Design the foot that holds a push-button box on the sloping steel faceplate of a coil inserting machine. The box is a sheet-steel hood, open toward the faceplate, and it is taken off from outside for wiring.

Datum: the middle of the hood's lower end, on the faceplate; x right, y up the slope, z outward.

- The hood is 182.2 long inside, from y = 1.9 to 184.1, and 60.2 wide. Each end has a 4.5 hole at x = 0, z = 6.35.
- The faceplate has two M6 threads, 13 deep, at x = -19, y = 24 and 162.
- A cable 8.3 thick comes through the faceplate at x = -19, y = 71.
- Contact blocks and their wires need the space from z = 15 outward.
- The hood's own edges stand on the faceplate and take the push on the buttons. The foot has to resist pulls and knocks.
- Indoor use; 60 machines a year, one foot each.

The foot is screwed down first and the hood goes over it, held by one M4 screw through each end. That needs threads in the foot's end faces, so it is a solid block, milled from 6061 aluminium.

It is 12.7 thick. An M4 thread in the middle of the end then has 4.35 mm of metal on both sides, and the block stays below the wiring space. The threads are 9 deep.

The block is 181.6 long, from y = 2.2 to 183.8. At the hood's full 182.2 the thin ends would have solid metal right behind them, but the hood would have no play to slide on. One that is folded slightly short, or has paint inside its ends, would not go over the foot. The shorter block leaves 0.3 mm at each end, which the screws close by drawing the sheet in. Across, it is 59.2, which leaves 0.5 mm a side for the hood to slide on.

The two M6 holes are counterbored 7 deep. The heads stay under the surface, clear of the wires, with 5.7 mm of metal beneath them. A 14 mm hole passes the 8.3 cable with room to feed it through. The upright corners are rounded to 4 mm.

The model, in build123d:

```python
"""Right box base."""

from build123d import *

Y = Vector(0, 1, 0)
Z = Vector(0, 0, 1)
ADD = Mode.ADD
CUT = Mode.SUBTRACT


def both(half, middle=0):
    return middle - half, middle + half


def rect(xs, ys, r=0):
    return [(xs[0], ys[0], r), (xs[1], ys[0], r), (xs[1], ys[1], r), (xs[0], ys[1], r)]


def level(points, z):
    return [(x, y, z) for x, y in points]


def spot(point, way=Z, across=None):
    """A place whose z points that way, and whose x points across."""
    return Location(Plane(point, x_dir=across, z_dir=way))


THIN = 1.9
PITCH = {3: 0.5, 4: 0.7, 5: 0.8, 6: 1, 8: 1.25, 10: 1.5, 12: 1.75, 16: 2}
CLEAR = {3: 3.4, 4: 4.5, 5: 5.5, 6: 6.6, 8: 9, 10: 11, 12: 13.5}
COUNTERBORE = {3: 6, 4: 8, 5: 9.5, 6: 11, 8: 14, 10: 17, 12: 19}
BOX_W = 64
BOX_L = (136, 186)
BOX_BASE_T = 12.7
BOX_CABLE = (19, 71)
BOX_CABLE_D = 14


def sketch(corners):
    """A face through (x, y) or (x, y, radius) corners."""
    with BuildSketch(mode=Mode.PRIVATE) as face:
        Polygon(*[c[:2] for c in corners], align=None)
        for x, y, radius in (c for c in corners if len(c) > 2 and c[2]):
            fillet(face.vertices().sort_by_distance((x, y, 0))[0], radius)
    return face.sketch


def raise_face(face, start, end, plane=Plane.XY, mode=ADD):
    extrude(plane.offset(start) * face, end - start, dir=plane.z_dir, mode=mode)


def prism(corners, start, end, plane=Plane.XY, mode=ADD):
    raise_face(sketch(corners), start, end, plane, mode)


def block(xs, ys, zs, mode=ADD, r=0):
    prism(rect(xs, ys, r), *zs, mode=mode)


def peg(d, points, way, length, mode=ADD):
    with Locations(*[spot(p, way) for p in points]):
        Cylinder(d / 2, length, align=(Align.CENTER, Align.CENTER, Align.MIN), mode=mode)


def rod(d, start, end, at=((0, 0),), mode=ADD):
    peg(d, level(at, start), Z, end - start, mode)


def bore(d, start, end, at=((0, 0),)):
    rod(d, start, end, at, CUT)


def drill(d, points, way, depth):
    peg(d, points, way, depth, CUT)


def tap(m, points, way, depth):
    """Blind threads, drilled three pitches deeper."""
    drill(m - PITCH[m], points, way, depth + 3 * PITCH[m])
    drill(m, points, way, depth)


def sink(m, points, way, through, depth=0):
    """Counterbored clearance holes for cap screws."""
    drill(CLEAR[m], points, way, through)
    drill(COUNTERBORE[m], points, way, depth or m + 1)


def box_base_screws(s):
    return [(-s * BOX_CABLE[0], y) for y in (24, BOX_L[s > 0] - 24)]


s = 1

ends = (THIN + 0.3, BOX_L[s > 0] - THIN - 0.3)  # play for the hood to slide on
with BuildPart() as base:
    block(both(BOX_W / 2 - THIN - 0.5), ends, (0, BOX_BASE_T), r=4)
    sink(6, level(box_base_screws(s), BOX_BASE_T), -Z, BOX_BASE_T)
    bore(BOX_CABLE_D, 0, BOX_BASE_T, [(-s * BOX_CABLE[0], BOX_CABLE[1])])
    for y, way in zip(ends, (Y, -Y)):
        tap(4, [(0, y, BOX_BASE_T / 2)], way, 9)

result = base.part
```
